When a breaker pole opens under load, the arc throws molten metal. Seven contact springs sit just below, in the moving carrier, and this part has to keep the spatter off them.

It is glued to the underside of the carrier's roof. Measured rearward from the carrier's front wall, the roof ends at 15.5 mm. Behind it stand the contact fingers, their fronts at 19.4 mm with the pole open. Each finger has a notch at the shield's height, whose floor is at 22 mm open and never nearer than 19.2 mm closed. The carrier's cheeks are 43.9 mm apart at the wall and widen slightly to the rear. The springs begin 2.2 mm below the roof.

The part swings with the carrier through 16 degrees and carries no load. It must survive 10,000 operations and brief arc heat. 12,000 a year.

Left alone, the slit between roof and open fingers is 3.9 mm wide, right above the springs. A flat sheet 18.2 mm deep, set 0.5 mm off the front wall, reaches to 18.7 mm and narrows the slit to 0.7 mm. As the pole closes, its edge enters the fingers' notches and still clears their floors by 0.5 mm.

I die-cut it from aramid paper 0.5 mm thick. The paper does not melt under hot droplets and does not conduct, and it gives way if a finger should brush it. At that thickness 1.7 mm remains above the springs. The sheet is 43 mm wide, so it drops in between the cheeks with about 0.45 mm a side.

CAD program (OpenSCAD, mm):

```openscad
// Spring shield. Reaches from under the carrier's roof into the fingers' notches, and keeps the arc's spatter off the springs.
// y runs rearward, and y = 0 lies 14 mm behind the carrier's front wall (CARRIER_FLOOR); z = 0 is the roof's underside.

$fn = 96;

CARRIER_IN = 22.3;
CARRIER_FLOOR = -14;
SHIELD_EDGE = 4.7;
SHIELD_T = 0.5;


module oblong(x0, x1, y0, y1, r) {
    translate([x0, y0])
        offset(r)
            translate([r, r])
                square([x1 - x0 - 2 * r, y1 - y0 - 2 * r]);
}


translate([0, 0, -SHIELD_T])
    linear_extrude(SHIELD_T)
        oblong(0.8 - CARRIER_IN, CARRIER_IN - 0.8, CARRIER_FLOOR + 0.5, SHIELD_EDGE, 1);
```
